- Centres the motor shaft's front bearing on a strain wave gear, and keeps the gear's grease out of the motor.
- Datum: the housing's shoulder that it rests on. Sizes run forward from there.
- The gear's fixed rim, 110 mm across, faces it at 5 mm. It has a recess 88 mm wide and 2.8 mm deep, and an O-ring of 90 × 1.5 mm in its face. Inside is a flexing cup with a 61 mm bore.
- Twelve M4 × 35 on a 102 mm circle clamp gear and part to the housing, whose bore is 110.08 mm.
- Bearing 30 × 42 × 7 mm, from 1.5 to 8.5 mm. It must be held both ways against 200 N.
- Lip seal 30 × 47 × 7 mm, from 11.5 to 18.5 mm. The wave generator begins at 27 mm.
- Passes on 204 N m. It must come out again for service, though nothing can grip it from the front.
- 1,500 a year.

What counts here is that the bearing runs true to the gear. The part is turned from 6061 bar, and the bearing bore, the seal bore and the centring spigot all open to the front, so one holding cuts them all.

The spigot is 87.95 mm across and 1.8 mm long, and centres in the gear's 88 mm recess. The rim is only 109.4 mm, clear of the housing, so the housing can't fight the spigot. The rim is 5 mm thick and passes the torque on under the twelve screws.

The bearing sits in 42.02 mm against a lip at the back. A groove of 43.2 mm in front takes a snap ring, so thrust is held both ways. The seal has its own 47 mm bore in a sleeve with a 3 mm wall, 53 mm outside, which stands free inside the flexing cup.

Two M4 threads run through the rim to the housing's shoulder. Screws in them jack the seat out.

The part in build123d (millimetres):

```python
"""Arm bearing seat. The housing's shoulder, from which the brief's sizes run, is at z = 35 here, and forward is toward -z."""

from types import SimpleNamespace as Sizes
from build123d import *

SEAM_GAP, CROTCH = 0.5, 5  # between two barrels; radius inside the corner of a housing
CAP_WALL = 3
FIT = 0.04
PLAY = 0.08
LEAD_IN = 0.5
SNUG, LARGE_FIT, RELIEF = 0.02, 0.05, 0.6  # play of a bearing's or encoder's ring, of a large pilot (H7/g7), and of the bore that leads to one
END_PLAY, RUNNING_GAP = 0.1, 0.5  # beside a snap ring or collar; between faces that turn past each other
PLATE_T = 3
BOARD_T = 1.6
GEAR_SCREWS = 12
RING_T = 5
RING_GAP = 1.4
BRIDGE_T = 2
POST = 8
PITCH = {2.5: 0.45, 3: 0.5, 4: 0.7, 6: 1, 8: 1.25, 10: 0.75}
CLEARANCE = {2.5: 2.9, 3: 3.4, 4: 4.5, 6: 6.6, 8: 9}
CAP_HEAD = {2.5: 4.5, 3: 5.5, 4: 7, 6: 10, 8: 13}  # ISO 4762
LARGE_RING = Sizes(d=56, pairs=64, pole=1.28, chip="iC-MU")
MIDDLE_RING = Sizes(d=35, pairs=32, pole=1.5, chip="iC-MU150")
SMALL_RING = Sizes(d=30, pairs=32, pole=1.28, chip="iC-MU")
ARM = Sizes(
    name="Arm", r=61, axis=74, branch=74, tail_z=51, lug=(55, 31),
    band=10.6, band_t=2, slide_play=0.7,  # the white cover of the rim screws
    # back of the hood, in barrel radii from where the axes cross, and how full the section is there
    hood=[(-1, -0.8, 2), (-1, -0.5, 2), (-1, -0.2, 2), (-1, 0.1, 2), (-0.99, 0.4, 2), (-0.96, 0.68, 2.05), (-0.84, 0.88, 2.2),
          (-0.57, 0.96, 2.6), (-0.26, 1, 3.05), (0.05, 1.04, 3.3), (0.35, 1.06, 3.15), (0.6, 1.05, 2.65), (0.8, 1.02, 2.2), (0.95, 1, 2.03)],
    spigot=110, deep=12, m=4, rim_screw=12, rim_z=5.3, rim_pin=10, hub=28,
    size=25, ratio=101, rated=87, peak=204,  # a hat-type gear of 100:1 gives 101 with its flexspline held
    gear_d=110, gear_pcd=102, screws=12, spline_d=85, out_pcd=77, cup_d=62, race_d=88.6, brim_d=88, o_ring=(66, 1.5), hat_ring=(90, 1.5),
    flange_z=0, spline_z=-4, cam_z=-1, cam_h=9, race_z=8, hat_z=26.7, seat_z=30, pilot_z=24, shoulder=35, gear_screw=35, out_screw=12, out_sunk=4.2,
    shaft=30, shaft_bore=21, flats=26, nose=28, tube=17, tube_bore=13, tube_end=16, tube_flat=7.5, clip=(26.6, 1.5), land=2.4,
    bearing=(42, 7), tube_bearing=(23, 4), seal=(47, 7), nose_seal=(23, 3),  # outer diameter and width
    front_bearing=26.5, rear_bearing=66, snap_t=1.5, snap_w=2.3, shaft_groove=29.2, bore_groove=43.2, stack_z=41.5, rotor_z=39.5,
    wave=Sizes(room=42, d=41.6, bore=35, t=0.5, high=2, free=4, newtons=75),
    motor_d=85, stack=18, coil=5.5, coil_rim=2.2, gap_d=63, rotor_bore=51, deck=68, deck_bore=82.6, lead_r=38.6, lead_d=5.4, lead_hole=6,
    plate_d=104, plate_pcd=95, brake_d=71, brake_h=16, brake_hub=34, brake_pcd=62, brake_m=3, brake_screw=16, pillar=30, board_flat=32,
    motor_ring=LARGE_RING, output_ring=MIDDLE_RING, set_angles=(115, 180), grommet=10, bundle=3.2, motor_pins=dict(U=1, V=2, W=3),
    sockets=dict(tube=(-32, -11, 90), branch=(0, 35, 0), motor=(-21, -29.5, 0), brake=(24, 20, 0), thermistor=(27, -6, 90)))  # on the drive board
WRIST = Sizes(
    name="Wrist", r=40, axis=59.5, branch=51.5, tail_z=45, lug=(33, 20),
    band=9, band_t=1.2, slide_play=0.4,  # the white cover of the rim screws
    hood=[(-1, -0.8, 2), (-1, -0.5, 2), (-1, -0.2, 2), (-1, 0.12, 2), (-1, 0.45, 2), (-0.98, 0.78, 2.02), (-0.87, 1.03, 2.15),
          (-0.58, 1.13, 2.55), (-0.26, 1.17, 3.05), (0.05, 1.2, 3.3), (0.35, 1.21, 3.1), (0.6, 1.17, 2.55), (0.82, 1.06, 2.15), (0.98, 1.01, 2.02)],
    spigot=71, deep=9, m=3, rim_screw=8, rim_z=4.5, rim_pin=6, hub=28,
    size=17, ratio=-100, rated=24, peak=54,  # a cup-type set, whose output turns against the motor; a housed unit of this size would fill the barrel
    gear_d=72, gear_pcd=57, screws=8, spline_d=58, out_pcd=52, cup_d=42.9, o_ring=(45, 0.8),
    flange_z=-1, spline_z=-4.5, cam_z=17, cam_h=6.2, race_z=2.5, seat_z=23.5, pilot_z=25, shoulder=31, gear_screw=10, out_screw=6, out_sunk=2.2,
    shaft=20, shaft_bore=13, flats=17.5, nose=19, tube=10, tube_bore=7, tube_end=9, tube_flat=4.3, clip=(18, 1.2), land=1.6,
    bearing=(27, 4), tube_bearing=(15, 4), nose_seal=(15, 3),
    front_bearing=26, rear_bearing=52.1, snap_t=1.2, snap_w=1.75, shaft_groove=19.2, bore_groove=27.8, stack_z=32.5, rotor_z=31.5,
    wave=Sizes(room=28, d=27.6, bore=23, t=0.3, high=1.4, free=3.4, newtons=40),
    motor_d=50, stack=14, coil=4, coil_rim=1.6, gap_d=35, rotor_bore=26, deck=53.5, deck_bore=48.6, lead_r=22.4, lead_d=3, lead_hole=4.4,
    plate_d=66, plate_pcd=58, brake_d=40, brake_h=12, brake_hub=22.5, brake_pcd=33.5, brake_m=2.5, brake_screw=12, pillar=20, board_flat=20,
    motor_ring=MIDDLE_RING, output_ring=SMALL_RING, set_angles=(135, 225), grommet=6, bundle=2.3, motor_pins=dict(U=1, V=4, W=5, NTC=3, GND=6),
    sockets=dict(tube=(-22, -7, 90), branch=(2, 23, 0), motor=(-10, -23, 0), brake=(16, 14, 0)))
for j in (ARM, WRIST):
    j.neck, j.rebate = j.r + CROTCH, j.r - j.band_t  # where the skin ends along the branch; radius under a band
    j.sleeve = j.r - CAP_WALL - 0.2  # radius of the motor's sleeve under the cap
    j.cam_top, j.tip_z, j.rotor_top = j.cam_z + j.cam_h, j.cam_z - j.clip[1] - j.land, j.rotor_z + j.stack + 4
    j.hub_z, j.gear_room = -j.deep - BRIDGE_T, j.gear_d + PLAY * (j is ARM)  # the flange's hub takes the same grommet as the bridge
    j.snap_z, j.bearing_floor = j.front_bearing - j.snap_t, j.front_bearing + j.bearing[1] + END_PLAY
    j.brake_z = j.rear_bearing + j.bearing[1] + j.wave.high
    j.disc_z, j.brake_head = j.brake_z + j.brake_h - 4, j.brake_z + j.brake_screw - 2 * j.brake_m + 0.5
    j.flats_z, j.board_z = j.disc_z - 3, j.deck + PLATE_T + j.pillar
    j.shaft_end, j.output_ring_z, j.bridge_z = j.board_z - RING_GAP, j.board_z + BOARD_T + RING_GAP, j.board_z + BOARD_T + POST
    j.ring_z = j.shaft_end - RING_T
    j.tube_bearing_z = j.ring_z - j.tube_bearing[1]
SPLINE_D = 60
SPLINE_PCD = 54
ROLLER_D = 66
ROLLER_W = 8
ROLLER_LANDS = (53.5, 60.5)
NUT_T = 3
NUT_PITCH = 0.75
OUTER_THREAD = 67
COIL_ROOM = (35, 49, 3.5)
ROLLER_TOP = WRIST.race_z + ROLLER_W
BRIM_PILOT, SNAP_LAND = 1.8, 1.5  # of the arm's bearing seat: its spigot in the flexspline's brim, and the land before its snap ring
ARM.seal_z, ARM.gear_head, ARM.tube_seat = ARM.snap_z - SNAP_LAND - ARM.seal[1], ARM.race_z, (-ARM.deep, ARM.tip_z - RUNNING_GAP)
WRIST.gear_head, WRIST.tube_seat = WRIST.seat_z + WRIST.m + 0.3, (1, 8)
DOWN = (Align.CENTER, Align.CENTER, Align.MAX)


def outline(corners, plane=Plane.XZ):
    """A closed sketch. A corner's third number is a radius or, if negative, a chamfer."""
    with BuildSketch(plane) as sketch:
        Polygon(*[c[:2] for c in corners], align=None)
        for x, y, size in (c for c in corners if len(c) == 3):
            corner = sketch.vertices().sort_by_distance((x, y, 0))[0]
            fillet(corner, size) if size > 0 else chamfer(corner, -size)
    return sketch.sketch


def ring(bore, outer, z0, z1, edge=0):
    """The section of a plain ring, with chamfers if an edge is given."""
    corners = [(bore / 2, z0), (outer / 2, z0), (outer / 2, z1), (bore / 2, z1)]
    return outline([(*c, -edge) if edge and c[0] else c for c in corners])


def turn(angle):
    return Rot(0, 0, angle)


def spaced(count):
    return [(k + 0.5) * 360 / count for k in range(count)]


def circle_of(pcd, angles, z, facing=1):
    return [turn(a) * Pos(pcd / 2, 0, z) * Rot(0 if facing > 0 else 180, 0, 0) for a in angles]


def plain(places, d, depth, **more):
    return [(p, dict(d=d, depth=depth, **more)) for p in places]


def tapped(places, m, length):
    return plain(places, round(m - PITCH[m], 2), round(length + 2 * PITCH[m] + 0.3 * m, 1), tap=m, tap_depth=length, pitch=PITCH[m])


def cutters(holes):
    """What drill, tap, reamer and countersink take out, below each hole's place."""
    tools, above = [], 0.15
    for place, h in holes:
        r = h.get("ream", h["d"]) / 2
        side = [(r, above)]
        if "tap" in h:
            side = [(h["tap"] / 2, above), (h["tap"] / 2, -h["tap_depth"]), (r, -h["tap_depth"])]
        if "countersink" in h:
            side = [(h["countersink"] / 2 + above, above), (r, r - h["countersink"] / 2)]
        if "counterbore" in h:
            side = [(h["counterbore"][0] / 2, above), (h["counterbore"][0] / 2, -h["counterbore"][1]), (r, -h["counterbore"][1])]
        with BuildPart() as tool:
            revolve(outline([(0, above), *side, (r, 0.6 * r - h["depth"]), (0, -h["depth"])]), Axis.Z)
        tools.append(place * tool.part.solid())
    return tools


def face_groove(size, top):
    bore, outer, depth = size
    return ring(bore, outer, top - depth, top)


def bearing_seat_outline(j):
    """Every seat that centres the motor shaft in the gear opens to the front. The front bearing is held both ways, against the wave generator's thrust.
    Arm: its rim is clear of the housing, and a short spigot centres it in the flexspline's brim. Wrist: it is the gear's case too."""
    bore = (j.bearing[0] + SNUG) / 2
    back = [(j.bearing[0] / 2 - 1, j.shoulder), (j.bearing[0] / 2 - 1, j.bearing_floor), (bore, j.bearing_floor)]
    if j is ARM:
        seal, spigot, rim, face = j.seal[0] / 2, (j.brim_d - LARGE_FIT) / 2, (j.gear_d - RELIEF) / 2, j.seat_z - BRIM_PILOT
        return [(seal, j.seal_z, -LEAD_IN), (seal + 3, j.seal_z, -LEAD_IN), (seal + 3, face), (spigot, face, -0.3), (spigot, j.seat_z), (rim, j.seat_z), (rim, j.shoulder, -LEAD_IN),
                *back, (bore, j.seal_z + j.seal[1], -0.3), (seal, j.seal_z + j.seal[1])]
    front, nose, rim, race, spline = j.race_z - NUT_T, j.spigot / 2 - RUNNING_GAP, (j.gear_d - LARGE_FIT) / 2, (ROLLER_D + FIT) / 2, (SPLINE_D + FIT) / 2
    land, cup, floor = ROLLER_LANDS[1] / 2, j.cup_d / 2 + 1.5, j.seat_z + RUNNING_GAP
    return [(OUTER_THREAD / 2, front), (nose, front, -0.3), (nose, 2 * SEAM_GAP), (rim, 2 * SEAM_GAP + 1), (rim, j.shoulder, -LEAD_IN), *back, (bore, floor, -0.3),
            (cup, floor), (cup, j.seat_z), (spline, j.seat_z), (spline, j.seat_z - 4), (land, j.seat_z - 4 - LEAD_IN), (land, ROLLER_TOP), (race, ROLLER_TOP),
            (race, j.race_z + 2 * NUT_PITCH), (OUTER_THREAD / 2, j.race_z + 2 * NUT_PITCH)]


def spline_screws(z, facing):
    return circle_of(SPLINE_PCD, [a + 180 / GEAR_SCREWS for a in spaced(GEAR_SCREWS)], z, facing)


def bearing_seat_holes(j):
    """Its threads go through to the housing's shoulder, so that two screws jack it out."""
    through, threads = j.shoulder - j.seat_z + 2, circle_of(j.gear_pcd, (0, 180), j.shoulder) if j is ARM else spline_screws(j.shoulder, 1)
    return plain(circle_of(j.gear_pcd, spaced(GEAR_SCREWS), j.shoulder), CLEARANCE[j.m], through) + tapped(threads, j.m, through)


j = ARM

with BuildPart() as part:
    revolve(outline(bearing_seat_outline(j)), Axis.Z)
    revolve(ring(0, j.bore_groove, j.snap_z, j.front_bearing + END_PLAY), Axis.Z, mode=Mode.SUBTRACT)
    add(cutters(bearing_seat_holes(j)), mode=Mode.SUBTRACT)
    if j is WRIST:
        revolve(face_groove(COIL_ROOM, j.shoulder), Axis.Z, mode=Mode.SUBTRACT)
        with Locations(*circle_of(j.gear_pcd, spaced(GEAR_SCREWS), j.gear_head)):  # its own screws' heads lie under the circular spline
            Cylinder((CAP_HEAD[j.m] + 0.5) / 2, j.gear_head, align=DOWN, mode=Mode.SUBTRACT)

result = part.part
```
